You have the left half of a robot's upper cover, 300 a year. The halves meet on the centre plane. Datum: centre of the cover's lower edge, x forwards, y left.

Below, a collar 14 mm high stands inside the edge, 367.5 mm long and 293.5 mm wide over both halves; it is bonded with a 0.25 mm gap. The top is at 314 mm. Through it come a 90 mm mast socket at (0, 0) and a 66 mm filler cap at (−97, 0). A fan's 90 mm intake pipe seals against the top's inside at (80, 56).

At the rear, a grille fills an opening 160 x 32 mm across the centre plane, 266 mm up. On the left side the tank's level must show from 37 to 132 mm up, through a clear pane of 36 x 136 x 2 mm that is glued to the wall's inside and keeps the mist out. The tank's lid reaches x = ±169 and y = ±139 at 256 mm. Expect a 200 N shove and disinfectant mist.

At this number a vacuum-formed ABS shell needs only one simple tool. Formed from the side, the half is 150 mm deep; a whole cover would be a 314 mm deep box. The walls have 1.2° of draft towards the centre plane.

The wall is 3 mm. The outside is 374 mm long at the foot and about 356 mm at the top, so the ends lean in by 1.6°. Inside, the lid's ears keep 8 mm at the side. Corners of 32 mm and edges of 14 mm help the sheet to stretch evenly and stiffen it against a shove, which remains to be tested.

Openings on the centre plane are notches: half of a 93 mm hole for the socket, of a 70 mm hole for the cap, and of the grille's. Six slots of 50 x 6 mm over the intake let air in. A window of 20 x 120 mm shows the level.

The model, in CadQuery:

```python
"""Left body shell. Heights count from the floor: the crease, which is the cover's lower edge and the brief's datum, lies at z = 478."""

import math
import cadquery as cq

CREASE_Z = 478
BODY_L, BODY_TOP = 374, 792  # at the seam
BODY_W, BODY_WALL = 300, 3
BODY_LEAN, BODY_CORNER, BODY_EDGE = 1.6, 32, 14
BODY_DRAFT = 1.2  # the body is too deep to form whole: two drafted halves, bonded
BOND = 0.25  # glue gap
GRILLE = (160, 32)
GRILLE_CORNER = 5
GRILLE_Z = 744
INTAKE_SLOT, INTAKE_SLOTS, INTAKE_PITCH = (50, 6), 6, 9.5  # in the top, over the fan
WINDOW = (20, 120)
WINDOW_Z = 563
PANE_CORNER = 6
MAST_HOLE = 93
FILLER_AT = (-97, 0)
CAP_HOLE = 70
FAN_AT = (80, 56)


def tan(degrees):
    return math.tan(math.radians(degrees))


def body_half_length(z):
    return BODY_L / 2 - (z - CREASE_Z) * tan(BODY_LEAN)


def body_solid(inset, past=0):
    """One half of the body as a solid, closed some way below the crease; past carries it on beyond the seam."""
    foot = CREASE_Z - BODY_CORNER - 4
    outlines = []
    for y in (-past, BODY_W / 2 - inset):
        less = inset + y * tan(BODY_DRAFT)
        low, high = foot + less, BODY_TOP - less
        points = [(s * (body_half_length(z) - less), z) for s, z in ((1, low), (1, high), (-1, high), (-1, low))]
        outline = cq.Sketch().polygon(points + points[:1]).vertices().fillet(BODY_CORNER - less)
        outlines.append(outline.moved(cq.Location(cq.Vector(0, 0, -y))))
    return (
        cq.Workplane("XZ")
        .placeSketch(*outlines)
        .loft(ruled=True)
        .faces(">Y")
        .edges()
        .fillet(BODY_EDGE - inset)
    )


def grille_prism():
    outline = cq.Sketch().rect(*GRILLE).vertices().fillet(GRILLE_CORNER)
    return cq.Workplane("YZ", origin=(-BODY_L / 4, 0, GRILLE_Z)).placeSketch(outline).extrude(-BODY_L / 2)


BODY_HOLES = [(MAST_HOLE, (0, 0)), (CAP_HOLE, FILLER_AT)]


def body_half():
    keep = cq.Workplane("XY", origin=(0, BOND / 2, CREASE_Z)).box(
        2 * BODY_L, BODY_W, BODY_TOP, centered=(True, False, False)
    )
    half = body_solid(0).cut(body_solid(BODY_WALL, 8)).intersect(keep)
    for d, at in BODY_HOLES:
        half = half.cut(cq.Workplane("XY", origin=(*at, BODY_TOP)).circle(d / 2).extrude(10, both=True))
    return half.cut(grille_prism())


INTAKE_SLOT_PLACES = [(FAN_AT[0], FAN_AT[1] + (k - (INTAKE_SLOTS - 1) / 2) * INTAKE_PITCH) for k in range(INTAKE_SLOTS)]

level_window = (
    cq.Workplane("XZ", origin=(0, BODY_W / 2, WINDOW_Z))
    .placeSketch(cq.Sketch().rect(*WINDOW).vertices().fillet(PANE_CORNER))
    .extrude(2 * BODY_WALL, both=True)
)

intake_slots = (
    cq.Workplane("XY", origin=(0, 0, BODY_TOP))
    .pushPoints(INTAKE_SLOT_PLACES)
    .slot2D(*INTAKE_SLOT)
    .extrude(-3 * BODY_WALL)
)

result = body_half().cut(level_window).cut(intake_slots)
```
